Please design the short axle that carries and drives one wheel of a sewer crawler. All distances run outward from the crawler's centre plane.

- Inner bearing, 12 x 24 x 6: from 18 to 24 mm.
- Gear, bore 12: from 24.3 to 30, driven by a 3 mm cross pin at 27.9. A DIN 471 circlip, 12 x 1, holds it from inside, sunk in a recess 1.1 mm deep in the gear's inner face, with its groove starting at 24.3.
- Outer bearing, 15 x 28 x 7: from 30 to 37.
- Two four-lobed seals for a 17 mm shaft: between 37.9 and 42.3, in a housing that ends at 43.
- Wheel hub: a conical bore from 44 to 49.5, which sits on the axle's cone from 16 mm at 43.5 to 12 mm at 53.5, with an 11 mm driving slot from 49 outward and an M6 bolt reaching 11.5 deep.

The axle goes in from outside and must stay between 17 and 55. Design load is 750 N across the wheel at 56, with 3 N m. Gritty sewage reaches the outer seal. We need 600 a year.

Grit at the seals decides the material: stainless 420, turned, with the 17 mm seal land and the outer journal hardened and ground.

Apart from the circlip's groove, the diameters only grow from the inner end to the land, so the axle slides in from outside. A 0.4 mm chamfer on the land's inner edge opens the seals. The land's shoulder at 37 and the gear at 30 hold the outer bearing's inner ring between them.

Bending stress is highest at the cross hole. The inner bearing reacts with 750 x 22.5 / 12.5 = 1,350 N, which gives 1,350 x 6.9 = 9.3 N m at the pin. A 12 mm section with a 3 mm hole has about 98 mm³, so the stress is 95 MPa before concentration. Hardenable stainless carries that easily.

Outside, the 1:2.5 cone centres the wheel and two flats 11 mm apart take the torque, so the M6 bolt only clamps. The flats are 4.5 mm long and leave most of the cone whole.

CAD program (build123d, mm):

```python
"""Wheel axle."""

from build123d import *

PITCH = {1.6: 0.35, 2: 0.4, 2.5: 0.45, 3: 0.5, 4: 0.7, 5: 0.8, 6: 1, 8: 1.25}
LEAD_IN = 0.4
RING_GRIP, PIN_GRIP = 0.01, 0.02  # on the diameter: the outer journal is this much over its bearing's bore, the cross pin's hole this much under the pin (S7)
BODY_OUT = 30
WELL_OUT = 17
PLATE_T = 5
PLATE_OUT = BODY_OUT + PLATE_T
GEAR_W = 5.4
GEAR_HUB = 0.3
AXLE_BEARING = (15, 19.2, 28, 7)  # 6902, the outer bearing: bore, inner ring, outside, width
END_BEARING = (12, 15.8, 24, 6)  # 6901, at a wheel axle's inner end
AXLE_D = END_BEARING[0]
AXLE_LAND = 17
INNER_SEAT = WELL_OUT + 1
LAND_OUT = BODY_OUT + AXLE_BEARING[3]
GEAR_OUT = BODY_OUT - GEAR_HUB - GEAR_W
CLIP_GROOVE = (11.5, 1.1)
PIN_OUT = 27.9
PIN_D = 3
BOSS_H = 8
CONE_OUT, CONE_L, CONE_D, CONE_TAPER = PLATE_OUT + BOSS_H + 0.5, 10, 16, 1 / 2.5
FLATS = 11
FLATS_L = 4.5
BOLT_DEPTH = 11.5
UNDER = (Align.CENTER, Align.CENTER, Align.MAX)


def half_section(*corners, broken=chamfer):
    """The half section of a round piece. A corner is (diameter, z), or (diameter, z, size) where it is broken."""
    with BuildSketch(Plane.XZ) as outline:
        Polygon(*[(corner[0] / 2, corner[1]) for corner in corners], align=None)
        for d, z, *edge in corners:
            if edge:
                broken(outline.vertices().sort_by_distance((d / 2, z, 0))[0], edge[0])
    return outline.sketch


def drilled(d, depth):
    Cylinder(d / 2, depth, align=UNDER, mode=Mode.SUBTRACT)


def tapped(d, engaged, pitch=None):
    """A blind tapped hole for a screw that goes in so far."""
    pitch = pitch or PITCH[d]
    drilled(d, engaged + 1.6 * pitch)
    drilled(d - pitch, engaged + 3.2 * pitch)


def cone_d(out):
    return CONE_D - (out - CONE_OUT) * CONE_TAPER


def half_axle(*end):
    """z is the distance from the centre plane; end gives the corners of its inner end. The outer journal and the seal land are hardened and ground."""
    journal, outer, tip, (root, width) = AXLE_D - 0.02, AXLE_BEARING[0] + RING_GRIP, CONE_OUT + CONE_L, CLIP_GROOVE
    with BuildPart() as axle:
        revolve(half_section(*end, (journal, GEAR_OUT), (root, GEAR_OUT), (root, GEAR_OUT + width), (journal, GEAR_OUT + width),
                             (journal, BODY_OUT + 0.1), (outer, BODY_OUT + 0.1, 0.3), (outer, LAND_OUT), (AXLE_LAND, LAND_OUT, LEAD_IN), (AXLE_LAND, PLATE_OUT + BOSS_H),
                             (CONE_D, CONE_OUT), (cone_d(tip), tip, LEAD_IN), (0, tip)))
        with Locations((0, 0, tip)):
            tapped(6, BOLT_DEPTH)
            with Locations([(0, s * (FLATS + CONE_D) / 2) for s in (-1, 1)]):
                Box(CONE_D, CONE_D, FLATS_L, align=UNDER, mode=Mode.SUBTRACT)
        with Locations(Plane.YZ.offset(AXLE_D)), Locations((0, PIN_OUT)):
            drilled(PIN_D - PIN_GRIP, 2 * AXLE_D)
    return axle.part


result = half_axle((0, INNER_SEAT), (AXLE_D - 0.02, INNER_SEAT, 0.8))
```
